The neutral conductor of a breaker runs from a screw terminal up to a fixed contact. Datum: the terminal screw's axis, at the screw's tip.
- The M4 screw stands on this part's front face; a steel cage, 5.1 mm wide inside, draws the wire against its back with up to 2 kN. The cage reaches from 3.6 mm below the axis to 4.5 mm above
- Above the cage, the neutral room extends from 0.6 mm inward to 3.6 mm outward of the axis
- Silver tip, 3.4 mm square, to be brazed on a level face 33.6 mm above the axis; its centre is 4.2 mm in front and 1.5 mm outward
- The moving arm presses on the tip with 3.6 N
- 16 A continuous; the whole breaker may give off 3 W
- Copper wires, indoor air
- 2,000,000 a year

Terminal and contact lie 1.5 mm out of line, because the cage is wider than the neutral room. I put that offset into the flat blank, so the part needs only one bend, at the top, where it turns forward to carry the tip.

The strip is 1.5 mm thick and 3.8 mm wide in the 4.2 mm room. In the cage it becomes a tongue 4.8 mm wide, with 0.15 mm at each side, so wire strands can't slip past it. The tongue begins 0.1 mm above the cage. Where the two widths overlap, 2.8 mm of metal remains, or 4.2 mm², which carries 16 A at 3.8 A/mm².

Brass conducts less well than copper but is harder under the screw. Over 38 mm it has 0.062 × 0.038/5.7 = 0.41 mΩ and gives off 0.1 W, little of the 3 W. It is stamped in a progressive die and tinned, to keep the joint with the copper wire clean.

The part in build123d (millimetres):

```python
"""Neutral contact.

x runs to the back, y up and z, called w below, inward. The terminal screw's axis, at the screw's tip,
is at (-20.75, -31.9, -4.1).
"""

from collections import namedtuple
from build123d import *

Strip = namedtuple("Strip", "path thickness radius span tongue", defaults=[None])  # middle line; w from, to
DRAFT = 0.6
TONGUE_X, TONGUE_T, TONGUE, TONGUE_ROOT, TONGUE_END = -20, 1.5, (1.7, 6.5), 27.35, 35.5
NEUTRAL_SPAN = (-7.5, -3.7)
NEUTRAL_TONGUE = (-TONGUE[1], -TONGUE[0])
NEUTRAL_CONTACT = Strip([(TONGUE_X, -TONGUE_END), (TONGUE_X, 0.95), (-27.5, 0.95)],
                        TONGUE_T, TONGUE_T, NEUTRAL_SPAN, NEUTRAL_TONGUE)


def figure(*points, radius=0):
    """A polygon; a third number, or radius, rounds a corner."""
    with BuildSketch() as sketch:
        Polygon(*[point[:2] for point in points])
        for x, y, *own in points:
            if rounding := own[0] if own else radius:
                fillet(sketch.vertices().sort_by_distance((x, y, 0))[0], rounding)
    return sketch.sketch


def block(x0, x1, v0, v1, radius=0):
    return figure((x0, v0), (x1, v0), (x1, v1), (x0, v1), radius=radius)


def prism(sketch, start, end, draft=DRAFT):
    """The sketch at w = start, extruded to w = end and narrowing on the way."""
    root = Plane((0, 0, start), z_dir=(0, 0, end - start))
    solids = [Solid.extrude(Pos(Z=start) * face, (0, 0, end - start)) for face in sketch.faces()]
    return [s.draft([f for f in s.faces() if abs(f.normal_at().Z) < 0.5], root, draft) if draft else s for s in solids]


strip = NEUTRAL_CONTACT

with BuildPart() as part:
    with BuildLine(mode=Mode.PRIVATE) as middle:
        FilletPolyline(*strip.path, radius=strip.radius + strip.thickness / 2)
    with BuildSketch(Plane.XY.offset(strip.span[0])):
        trace(middle.edges(), strip.thickness)
    extrude(amount=strip.span[1] - strip.span[0])
    if strip.tongue:  # steps over to the middle of the cage
        x, end = strip.path[0]
        root = TONGUE_ROOT if end > 0 else -TONGUE_ROOT
        tongue = block(x - strip.thickness / 2, x + strip.thickness / 2, root, end)
        add(prism(tongue, *strip.span, 0), mode=Mode.SUBTRACT)
        add(prism(tongue, *strip.tongue, 0))

result = part.part
```
